An 11.5 g indoor toy helicopter needs a backbone, 200,000 a year, that survives 10 cm drops. Measured in mm from the mast (x aft, y right) and floor (z), it holds bushes, knurled shank Ø2.5 × 3, at z 9 and 22.9; smooth Ø6 × 12 motors at x ∓6.16, y −1.3, from z 10.2 and 9, with gear centres kept at 6.3; a Ø10.9 gear at z 23.5 to 24.7, driven by a Ø2.9 pinion on the front motor; a Ø4 × 8 tail motor at x 48, z 17.9, wired forward; and a cell 15 × 10 × 7.5 at x −17.6, z 14.6, tilted 51°, on 0.5 tape. Also fastened are a board at y 2.8; side covers at y −5.6 (upper part −5) and 5.3, with screws at x/z 9.7/9.3 (both), −0.5/19.4 and 40.8/18.5 (left, the latter at y −0.5), −2.4/18.9 and 24.4/17.7 (right, the latter at y 3.9), and a dowel at 11.3/15.8; skids at x ±10.2, z 7.6; and a canopy, by Ø1.5 holes at x 1.6, y ±7.2, z 22 and a screw at x −13.9, z 5.1.

So many places have to agree that I make them in one PA6 moulding. A 0.7 mm web stands on the middle plane, where the mould halves meet from the sides. One slide cores the gear tray and tail cup from above, and another the motor seats from below.

The motor cans are smooth, so each sits in two 7.4 mm rings with three flats. The two outer flats bite and push the can on the third, which faces the mast. That flat sets the 6.3 mm gear centres. A 3.8 mm column joins the two bush seats.

The tray's inner radius of 5.9 mm clears the gear by 0.45 mm. The boom moulded here is 2.0 × 2.2 mm and open to the left, so the tail wires are laid in and the left cover, which makes it up to 3.0 mm wide, shuts them in. The tail motor stands on a ledge with room for its wires to turn underneath. Drafted posts meet the covers and board, and two 1.3 mm pegs take the canopy.

CAD program (build123d, mm):

```python
"""Chassis."""

import functools
from math import acos, atan2, cos, degrees, radians, sin, sqrt, tan
from build123d import *

WALL, DRAFT, PLAY, LEAD_IN = 0.7, 1.0, 0.1, 0.15
PRESS = 0.02
SLOPE = tan(radians(DRAFT))
PILOT_D = 0.95
BOSS_D = 2.4
SHORT_SCREW_L, SCREW_L, LONG_SCREW_L, PILOT_SPARE = 3, 4, 6, 0.5
BUSH_D = 2.5
BUSH_SHANK = 3.0
BUSH_SEAT, BUSH_MOUTH = BUSH_SHANK + 0.2, 0.25  # the seat's chamfer clears the radius under the flange
MODULE = 0.3
GEAR_TEETH = 35
PINION_TEETH = 7
CENTRES = MODULE * (GEAR_TEETH + PINION_TEETH) / 2
PINION_D = 2.9
MOTOR_D = 6.0
MOTOR_L = 12
TAIL_MOTOR_D = 4.0
MOTOR_Y, REAR_MOTOR_Z = -1.3, 9.0  # both stand off to the left and leave the right side to the board
MOTOR_X = sqrt(CENTRES ** 2 - MOTOR_Y ** 2)
FRONT_MOTOR, REAR_MOTOR = (-MOTOR_X, MOTOR_Y), (MOTOR_X, MOTOR_Y)
CAN_FIT, TAIL_CAN_FIT = (0.1, 0.07), (0.2, 0.1)
CHASSIS_Z, TRAY_Z, FLOOR_Z, RIM_Z = 9.0, 22.2, 22.9, 25.0
TRAY_R, TRAY_NOSE_R, TRAY_NOSE_X, COLUMN_D, MAST_BORE = 6.5, 3.9, 5.1, 3.8, 1.9
TRAY_DIMPLE, TRAY_DIMPLE_D, DIMPLE_DEPTH = (-4.8, 23.6), 2.0, 0.12
RING_D, RING_H, REAR_RING_Z, LEAD_HOLE_D = 7.4, 2.4, 17.2, 3.0
SKID_SCREW_X, SEAT_Z = (-10.2, 10.2), 7.6
CANOPY_SCREW_X, CANOPY_PAD_Z, CANOPY_SEAT_Z = -13.9, 4.2, 5.1
PEG, PEG_D, PEG_ROOT_D, PEG_SHOULDER_Y, PEG_Y = (1.6, 22.0), 1.3, 1.6, 7.2, 9.3
LOW_POST, DOWEL_POST, REAR_POST = (9.7, 9.3), (11.3, 15.8), (24.4, 17.7)
LEFT_POST, RIGHT_POST, TAIL_POST = (-0.5, 19.4), (-2.4, 18.9), (40.8, 18.5)
DOWEL_D, DOWEL_POST_D = 1.0, 1.9
RAIL_REST, BOARD_REST, REST_D = (-MOTOR_X, 11.9), (0, 10.4), 1.2  # they back the left cover's front and the board near its charging socket
WEB = [(-9.4, SEAT_Z), (-9.4, 10.2), (-1.5, 10.2), (-1.5, CHASSIS_Z), (11.0, CHASSIS_Z), (12.4, 15.0), (12.4, 20.4), (2.9, 20.4), (2.9, 22.4), (-9.9, 22.4), (-9.9, 17.2)]
WEB_WINDOWS = [(-9.2, -3.1, TRAY_Z - MOTOR_L + RING_H, TRAY_Z - RING_H), (3.1, 9.2, REAR_MOTOR_Z + RING_H, REAR_RING_Z)]
STRUT, STRUT_W = [(6.0, 23.4), (8.9, 23.0), (11.8, 21.0), (10.5, 21.0), (8.6, 22.3), (6.0, 22.6)], 1.6
BOOM_Z, BOOM_H, BOOM_W, BOOM_R, BOOM_X, SPLIT_Y = 20.1, 2.2, 3.0, 0.7, 8.6, -0.5
BOOM_TOP, BOOM_BOTTOM = BOOM_Z + BOOM_H / 2, BOOM_Z - BOOM_H / 2
DUCT, DUCT_H, DUCT_Y, DUCT_PORT = (12.8, 46.2), 0.8, 0.8, 1.2
DECK, DECK_T = [(BOOM_X, -2.8), (17.0, -2.8), (22.4, -1.3), (22.4, 1.2), (19.0, 2.4), (BOOM_X, 2.4)], 0.6
UPPER_FIN = [(38.7, 21.0), (39.8, 22.6), (43.2, 24.0), (42.3, 21.0)]
LOWER_FIN = [(38.4, 19.2), (42.3, 12.4), (44.7, 12.4), (42.7, 17.6), (42.7, 19.2)]
TAIL_X, CUP_D, CUP_Z, CUP_TOP = 48, 5.6, 16.9, 26.0
CUP_NUB_D, CUP_NUB_H, CUP_SLOT, CUP_DIMPLE_D, CUP_DIMPLE_PITCH = 1.5, 0.7, (-1.9, -0.9, -0.6, 0.6), 1.1, 6
CUP_FLOOR, CUP_LEDGE, CUP_LEDGE_X = CUP_Z + 0.6, 0.4, 1.2  # the motor stands on a ledge, and its wires turn forward under it
CUP_WINDOW, CUP_WINDOW_W, CUP_WINDOW_H = (48.6, 21.8), 1.7, 4.0
COVER_END = 45.8
TAIL_BOSS_Y = SCREW_L - BOOM_W / 2
SIDE_WALL = 0.6
LEFT_Y = -5.6
RAIL_Y = -6.2
DOWEL_RECESS = 0.4
DOWEL_BOSS_Y = -4.3
RIGHT_Y = 5.3
REAR_POST_Y = 3.9
BOARD_Y = 2.8
BOARD_T = 0.6
BOARD_FACE = BOARD_Y + BOARD_T
CELL = (15, 10, 7.5)
CELL_AT = (-17.6, 14.6)
CELL_TILT = 51
TAPE, SHELF_L, SHELF_W = (8, 5, 0.5), 11, 5.6
LEG_T = 0.9
GUARD_TOP = SEAT_Z - LEG_T
BOTTOM = (Align.CENTER, Align.CENTER, Align.MIN)


def side(y):
    """The plane at y, with sketch coordinates (x, z); its normal points to the left."""
    return Plane.XZ.offset(-y)


def span(x0, x1, z0, z1):
    return [(x0, z0), (x1, z0), (x1, z1), (x0, z1)]


def outline(points, radius=0.0):
    if sum(a[0] * b[1] - b[0] * a[1] for a, b in zip(points, [*points[1:], points[0]])) < 0:
        points = points[::-1]
    with BuildSketch() as shape:
        Polygon(*points, align=None)
        if radius:
            fillet(shape.vertices(), radius)
    return shape.sketch


def disc(at, d):
    with BuildSketch() as shape:
        with Locations(at):
            Circle(d / 2)
    return shape.sketch


def pear(big, small, reach):
    """A circle round the origin and a smaller one ahead of it, with their tangents."""
    a = acos((big - small) / reach)
    with BuildSketch() as shape:
        Circle(big)
        with Locations((-reach, 0)):
            Circle(small)
        add(outline([(-big * cos(a), big * sin(a)), (-reach - small * cos(a), small * sin(a)), (-reach - small * cos(a), -small * sin(a)), (-big * cos(a), -big * sin(a))]))
    return shape.sketch


def across(sketch, y0, y1, mode=Mode.ADD):
    """Extrudes a side view from y0 to y1."""
    extrude(side(y0) * sketch, y1 - y0, dir=(0, 1, 0), mode=mode)


def upright(sketch, z0, z1, mode=Mode.ADD):
    """Extrudes a plan from z0 to z1."""
    extrude(Plane.XY.offset(z0) * sketch, z1 - z0, dir=(0, 0, 1), mode=mode)


def along(sketch, x0, x1, mode=Mode.ADD):
    """Extrudes a section (y, z) from x0 to x1."""
    extrude(Plane.YZ.offset(x0) * sketch, x1 - x0, dir=(1, 0, 0), mode=mode)


def seat(at, d, mouth, floor, mode=Mode.SUBTRACT, lead=LEAD_IN):
    """An upright bore of diameter d, with a lead-in at its mouth."""
    upright(disc(at, d), *sorted((mouth, floor)), mode)
    with Locations(Plane((*at, mouth), z_dir=(0, 0, floor - mouth))):
        Cone(d / 2 + lead, d / 2, lead, align=BOTTOM, mode=mode)


def crush_bore(at, d, fit, by_mast=False):
    """The plan of a bore with three flats that grip the diameter d; one of the gaps between them points forward. With by_mast, one flat faces the mast and only touches."""
    gap, bite = fit
    corner, mean, shift = (degrees(atan2(at[1], at[0])), 2 * bite / 3, -2 * bite / 3) if by_mast else (180, bite, 0)
    with BuildSketch() as plan:
        with Locations(at):
            Circle(d / 2 + gap)
            with Locations(Rot(0, 0, corner) * Pos(shift, 0)):
                RegularPolygon(d - 2 * mean, 3, mode=Mode.INTERSECT)
    return plan.sketch


def taper(start, end, d, mode=Mode.ADD):
    """A drafted round boss or hole that is d across at its end."""
    way = Vector(end) - Vector(start)
    with Locations(Plane(start, z_dir=way)):
        Cone(d / 2 + way.length * SLOPE, d / 2, way.length, align=BOTTOM, mode=mode)


def post(at, y0, y1, d, mode=Mode.ADD):
    taper((at[0], y0, at[1]), (at[0], y1, at[1]), d, mode)


def on_cell(distance, up):
    """A place (x, z) measured from the cell's middle, along it and through it."""
    a = radians(CELL_TILT)
    return (CELL_AT[0] + distance * cos(a) - up * sin(a), CELL_AT[1] + distance * sin(a) + up * cos(a))


SHELF_UP = -CELL[2] / 2 - TAPE[2]
REAR_SEAT_Z = REAR_MOTOR_Z + MOTOR_L


@functools.cache
def chassis_from_above():
    """What is cored from above: gear tray, upper bush seat, pinion hole and tail motor seat."""
    with BuildPart() as room:
        upright(pear(TRAY_R - SIDE_WALL, TRAY_NOSE_R - SIDE_WALL, TRAY_NOSE_X), FLOOR_Z, RIM_Z)
        seat((0, 0), BUSH_D - PRESS, FLOOR_Z, FLOOR_Z - BUSH_SEAT, Mode.ADD, BUSH_MOUTH)
        taper((0, 0, FLOOR_Z - BUSH_SEAT), (0, 0, (FLOOR_Z + CHASSIS_Z) / 2), MAST_BORE)
        upright(disc(FRONT_MOTOR, PINION_D + 0.3), TRAY_Z, FLOOR_Z)
        upright(crush_bore((TAIL_X, 0), TAIL_MOTOR_D, TAIL_CAN_FIT), CUP_FLOOR, CUP_TOP)
        upright(outline(span(TAIL_X + CUP_LEDGE_X, TAIL_X + CUP_D, -CUP_D, CUP_D)), CUP_FLOOR, CUP_FLOOR + CUP_LEDGE, Mode.SUBTRACT)
        upright(Pos(TAIL_X, 0) * outline(span(*CUP_SLOT), 0.3), CUP_Z, CUP_FLOOR)
    return room.part


@functools.cache
def chassis_from_below():
    """What is cored from below: both motor seats, the lower bush seat and three pilot holes."""
    with BuildPart() as room:
        upright(crush_bore(FRONT_MOTOR, MOTOR_D, CAN_FIT, by_mast=True), CANOPY_SEAT_Z, TRAY_Z)
        upright(crush_bore(REAR_MOTOR, MOTOR_D, CAN_FIT, by_mast=True), CANOPY_SEAT_Z, REAR_SEAT_Z)
        upright(disc(REAR_MOTOR, LEAD_HOLE_D), REAR_SEAT_Z, REAR_SEAT_Z + SIDE_WALL)
        seat((0, 0), BUSH_D - PRESS, CHASSIS_Z, CHASSIS_Z + BUSH_SEAT, Mode.ADD, BUSH_MOUTH)
        taper((0, 0, CHASSIS_Z + BUSH_SEAT), (0, 0, (FLOOR_Z + CHASSIS_Z) / 2), MAST_BORE)
        for x in SKID_SCREW_X:
            upright(disc((x, 0), PILOT_D), CANOPY_SEAT_Z, GUARD_TOP + SCREW_L + PILOT_SPARE)
        upright(disc((CANOPY_SCREW_X, 0), PILOT_D), CANOPY_SEAT_Z, CANOPY_PAD_Z + SCREW_L + PILOT_SPARE)
    return room.part


@functools.cache
def chassis_from_left():
    """What is cored from the left past the middle: the wire duct and the tail screw's hole."""
    with BuildPart() as room:
        across(outline(span(*DUCT, BOOM_Z - DUCT_H / 2, BOOM_Z + DUCT_H / 2)), SPLIT_Y, DUCT_Y)
        across(outline(span(DUCT[0], DUCT[0] + DUCT_PORT, BOOM_Z - DUCT_H / 2, BOOM_Z + DUCT_H / 2)), SPLIT_Y, BOOM_W / 2)
        across(disc(TAIL_POST, PILOT_D), SPLIT_Y, TAIL_BOSS_Y)
        add(chassis_from_above(), mode=Mode.SUBTRACT)
    return room.part


def boom_section():
    return outline(span(-BOOM_W / 2, BOOM_W / 2, BOOM_BOTTOM, BOOM_TOP), BOOM_R)


def motor_ring(x, y):
    """The plan of a motor's ring; straight flanks tie it to the web."""
    with BuildSketch() as plan:
        add(disc((x, y), RING_D))
        add(outline(span(x - RING_D / 2, x + RING_D / 2, y, WALL / 2)))
    return plan.sketch


@functools.cache
def make_chassis():
    left_inside, rail_inside = LEFT_Y + SIDE_WALL, RAIL_Y + SIDE_WALL
    shelf_foot, shelf_top = on_cell(-SHELF_L / 2, SHELF_UP - WALL / 2), on_cell(SHELF_L / 2, SHELF_UP - WALL / 2)
    with BuildPart() as chassis:
        # Gear tray, its underside drafted to both sides
        upright(pear(TRAY_R, TRAY_NOSE_R, TRAY_NOSE_X), TRAY_Z, RIM_Z)
        along(outline([(-TRAY_R, TRAY_Z + TRAY_R * SLOPE), (-RING_D / 2, TRAY_Z), (RING_D / 2, TRAY_Z), (TRAY_R, TRAY_Z + TRAY_R * SLOPE), (TRAY_R, RIM_Z), (-TRAY_R, RIM_Z)]), -2 * TRAY_R, TRAY_R, Mode.INTERSECT)
        with BuildPart(mode=Mode.SUBTRACT):
            across(disc(TRAY_DIMPLE, TRAY_DIMPLE_D), -TRAY_R, 0)
            upright(pear(TRAY_R - DIMPLE_DEPTH, TRAY_NOSE_R - DIMPLE_DEPTH, TRAY_NOSE_X), TRAY_Z, RIM_Z, Mode.SUBTRACT)
        # Middle web, mast column and motor rings
        across(outline([*WEB, shelf_top, shelf_foot, (CANOPY_SCREW_X, SEAT_Z)]), -WALL / 2, WALL / 2)
        for window in WEB_WINDOWS:
            across(outline(span(*window)), -WALL / 2, WALL / 2, Mode.SUBTRACT)
        upright(disc((0, 0), COLUMN_D), CHASSIS_Z, FLOOR_Z)
        for motor, foot, top in ((FRONT_MOTOR, TRAY_Z - MOTOR_L, (TRAY_Z - RING_H, FLOOR_Z)), (REAR_MOTOR, REAR_MOTOR_Z, (REAR_RING_Z, REAR_SEAT_Z + SIDE_WALL))):
            upright(motor_ring(*motor), foot, foot + RING_H)
            upright(motor_ring(*motor), *top)
        # Shelf for the cell
        across(outline([on_cell(a * SHELF_L / 2, SHELF_UP - b) for a, b in ((-1, 0), (-1, WALL), (1, WALL), (1, 0))]), -SHELF_W / 2, SHELF_W / 2)
        # Bosses for the skids and the canopy
        for x in SKID_SCREW_X:
            upright(disc((x, 0), BOSS_D), SEAT_Z, GUARD_TOP + SCREW_L + PILOT_SPARE + WALL)
        upright(disc((CANOPY_SCREW_X, 0), BOSS_D), CANOPY_SEAT_Z, CANOPY_PAD_Z + SCREW_L + PILOT_SPARE + SIDE_WALL)
        # Boom, with the deck and strut at its root, the fin and the tail cup
        along(boom_section(), BOOM_X, TAIL_X)
        across(outline(span(REAR_MOTOR[0] + RING_D / 2, TAIL_X, BOOM_BOTTOM, BOOM_TOP)), -BOOM_W / 2, SPLIT_Y, Mode.SUBTRACT)
        upright(outline(DECK), BOOM_TOP - DECK_T, BOOM_TOP)
        across(outline(STRUT), -STRUT_W / 2, STRUT_W / 2)
        for fin in (UPPER_FIN, LOWER_FIN):
            across(outline(fin, 0.2), -WALL / 2, WALL / 2)
        across(disc(TAIL_POST, BOSS_D), SPLIT_Y, TAIL_BOSS_Y)
        upright(disc((TAIL_X, 0), CUP_D), CUP_Z, CUP_TOP)
        upright(disc((TAIL_X, 0), CUP_NUB_D), CUP_Z - CUP_NUB_H, CUP_Z)
        for way in (-1, 1):
            across(disc((TAIL_X, CUP_WINDOW[1] + way * CUP_DIMPLE_PITCH / 2), CUP_DIMPLE_D), -CUP_D, DIMPLE_DEPTH - CUP_D / 2, Mode.SUBTRACT)
        with BuildSketch(Plane.XZ):
            with Locations(CUP_WINDOW):
                SlotOverall(CUP_WINDOW_H, CUP_WINDOW_W, rotation=90)
        extrude(amount=CUP_D, both=True, mode=Mode.SUBTRACT)
        with BuildSketch(side(SPLIT_Y)):
            with Locations((COVER_END - 1.5, BOOM_Z)):
                SlotOverall(4.4, BOOM_H + 2 * PLAY)
        extrude(amount=CUP_D, mode=Mode.SUBTRACT)
        # Posts for the side covers, the board and the canopy
        for at, y, d in ((LOW_POST, rail_inside, BOSS_D), (LOW_POST, RIGHT_Y, BOSS_D), (LEFT_POST, left_inside, BOSS_D), (RIGHT_POST, BOARD_Y, BOSS_D),
                         (REAR_POST, REAR_POST_Y, BOSS_D), (DOWEL_POST, DOWEL_BOSS_Y, DOWEL_POST_D), (DOWEL_POST, BOARD_Y, DOWEL_POST_D),
                         (RAIL_REST, rail_inside, REST_D), (BOARD_REST, BOARD_Y, REST_D)):
            post(at, 0, y, d)
        across(outline(span(REAR_POST[0] - BOSS_D / 2, REAR_POST[0] + BOSS_D / 2, REAR_POST[1], BOOM_BOTTOM)), 0, WALL)
        across(disc(DOWEL_POST, DOWEL_D), LEFT_Y + DOWEL_RECESS, BOARD_FACE + 1.0)
        for way in (-1, 1):
            post(PEG, 0, way * PEG_SHOULDER_Y, PEG_ROOT_D)
            post(PEG, way * PEG_SHOULDER_Y, way * PEG_Y, PEG_D)
        fillet([e for e in chassis.edges().filter_by(GeomType.CIRCLE) if abs(abs(e.arc_center.Y) - PEG_Y) < 0.01], 0.4)
        # Pilot holes, seats and ducts
        for at, y in ((LOW_POST, RAIL_Y), (LEFT_POST, LEFT_Y)):
            across(disc(at, PILOT_D), y, y + SHORT_SCREW_L + PILOT_SPARE, Mode.SUBTRACT)
        for at, y, length in ((LOW_POST, RIGHT_Y, SHORT_SCREW_L), (REAR_POST, REAR_POST_Y, SHORT_SCREW_L), (RIGHT_POST, RIGHT_Y, LONG_SCREW_L)):
            across(disc(at, PILOT_D), y + SIDE_WALL - length - PILOT_SPARE, y, Mode.SUBTRACT)
        add([chassis_from_above(), chassis_from_below(), chassis_from_left()], mode=Mode.SUBTRACT)
    return chassis.part


result = make_chassis()
```
